- Screws onto the back of a power plug by hand, keeps water out and clamps the cable.
- Datum: the shoulder of the plug's housing, 27 across; distances run toward the cable.
- Housing: O-ring 22 x 1.5 in a groove from 2.8 to 5, on a 22 seat; thread M24 x 1.5 from there to 14.
- A loose sleeve, 21.9 across at its foot and 21.3 at its end, stands on the housing's end from 14 to 37.
- Behind it lies a silicone seal, 22.2 across and 11 long, with a cone over its last 3.5. Its bore is 11.2 over the first 3 and widens to 13.9 at the back. With the cover home, its room must be 1.5 shorter than the seal, so that it closes on the jacket.
- Cable jackets: 11.5 to 14.
- The plug lies in a recess that limits the cover to a radius of 16.
- Indoors, dripping water. 4,000 a year.

One piece has to seal at the front, pull in the middle and squeeze at the back. I mould it in PA6 with 30% glass, on a core that unscrews for the thread.

From the front, a smooth bore of 24.4 slides over the O-ring and leaves it 1.2 of its 1.5, a squeeze of 20%. The bevel at the mouth opens to 25.4, over a length of 0.8. At 25.0, which is just the O-ring's free size, its edge could still cut the ring. The M24 x 1.5 thread follows, from 5.3 to 15. Behind it the bore narrows to about 22, which guides sleeve and seal.

A cone from 21.8 down to 15.5 ends at 46.5. With the sleeve's end at 37, the 11 long seal has 9.5 left, which is the 1.5 asked for. Shut in all round, it can only swell inward onto the jacket. But silicone keeps its volume, here 2,560 mm³, and fills its room before the cover is home: 1.2 short of the shoulder on an 11.5 jacket, and 3.6 short on a 14. There the smooth bore begins only at 4.4, past the middle of the O-ring's groove, and the ring no longer seals. So I ask the seal's designer for a second seal for jackets over 12.5, alike outside but with a straight bore of 14. It has 2,160 mm³, and stops the cover 1.8 short on a 14. The most is then 2 short, on a 12.5 with the first seal. There the smooth bore begins at 2.8, just where the groove does, and a test must show that the O-ring still seals. Until the second seal is there, the plug takes jackets up to 12.5 only. An end wall of 1.5 with a 15.5 mouth lets the 14 jacket through.

Outside it is 48 long and widest, 29.5, at 9 from the front. It tapers both ways from there, and that crest is where the mould parts. Smooth and round all over, it would turn with the unscrewing core, and give the hand little hold. So 12 lengthwise grooves, 2 wide and 0.8 deep at their front, run from 1 behind the crest to the back end. They widen toward the back, so that they leave the mould, and they leave a wall of 1.9 over the thread.

The part in CadQuery (millimetres):

```python
"""Rear cover. It screws over the O-ring, and its cone drives the cable seal onto the jacket; with a second seal, of 14 bore, for jackets over 12.5, it stops at most 2 short of the shoulder.

Z runs toward the cable, and the housing's shoulder lies at z = 31.
"""

from math import radians, tan
import cadquery as cq

DRAFT_ANGLE = 0.75  # of mouldings, a side
DRAFT = tan(radians(DRAFT_ANGLE))
NOOK_R = 0.25
HEAD_D, HEAD_L, COVER_D, PLUG_L = 27, 31, 29.5, 79
GLAND_D = 24
GLAND_L = 14
O_RING_SEAT = (HEAD_L + 2.8, HEAD_L + 5)
GLAND_END = HEAD_L + GLAND_L
COVER_END_T, COVER_MOUTH, COVER_CONE = 1.5, 15.5, 3.5
COVER_CREST, COVER_THREAD = HEAD_L + 9, (O_RING_SEAT[1] + 0.3, GLAND_END + 1)
COVER_BAND, COVER_STEP = 7, 0.3
COVER_BORE, COVER_RUNOUT = (22.3, 21.8), 6  # behind the thread's run-out and at the cone
COVER_GROOVES, GROOVE_R, GROOVE_DEPTH = 12, 1.05, 0.8  # round-bottomed, 2 wide at their front


def outline(points):
    """A polygon; a third number rounds that corner."""
    corners = [p[:2] for p in points]
    sketch = cq.Sketch().polygon(corners + corners[:1])
    for point in points:
        if len(point) == 3:
            corner = cq.selectors.NearestToPointSelector((point[0], point[1], 0))
            sketch = sketch.reset().vertices(corner).fillet(point[2])
    return sketch.reset()


def half_section(points):
    """Radii and heights of a round piece."""
    return cq.Workplane("XZ").placeSketch(outline(points))


r, gland, seat, floor = COVER_D / 2, GLAND_D / 2, GLAND_D / 2 + 0.2, PLUG_L - COVER_END_T
band, band_z = r - 2 * COVER_STEP, PLUG_L - COVER_BAND
cover = half_section([
    (seat + 0.5, HEAD_L),
    (HEAD_D / 2, HEAD_L),
    (r, COVER_CREST),
    (r - COVER_STEP, band_z),
    (band, band_z, NOOK_R),
    (band - DRAFT * COVER_BAND, PLUG_L, 1),
    (COVER_MOUTH / 2, PLUG_L),
    (COVER_MOUTH / 2, floor),
    (COVER_BORE[1] / 2, floor - COVER_CONE, 0.6),
    (COVER_BORE[0] / 2, COVER_THREAD[1] + COVER_RUNOUT),
    (gland, COVER_THREAD[1]),
    (gland, COVER_THREAD[0]),
    (seat, O_RING_SEAT[1]),
    (seat, HEAD_L + 0.8),
]).revolve(360, (0, 0, 0), (0, 1, 0))

# Grooves for the hand, and against turning with the mould's core; they widen by the draft toward the back
groove_z, groove_end = COVER_CREST + 1, PLUG_L + 1
groove = half_section([
    (0, groove_z),
    (GROOVE_R, groove_z),
    (GROOVE_R + DRAFT * (groove_end - groove_z), groove_end),
    (0, groove_end),
]).revolve(360, (0, 0, 0), (0, 1, 0)).translate((r - GROOVE_DEPTH + GROOVE_R, 0, 0))
for k in range(COVER_GROOVES):
    cover = cover.cut(groove.rotate((0, 0, 0), (0, 0, 1), (k + 0.5) * 360 / COVER_GROOVES))

result = cover
```
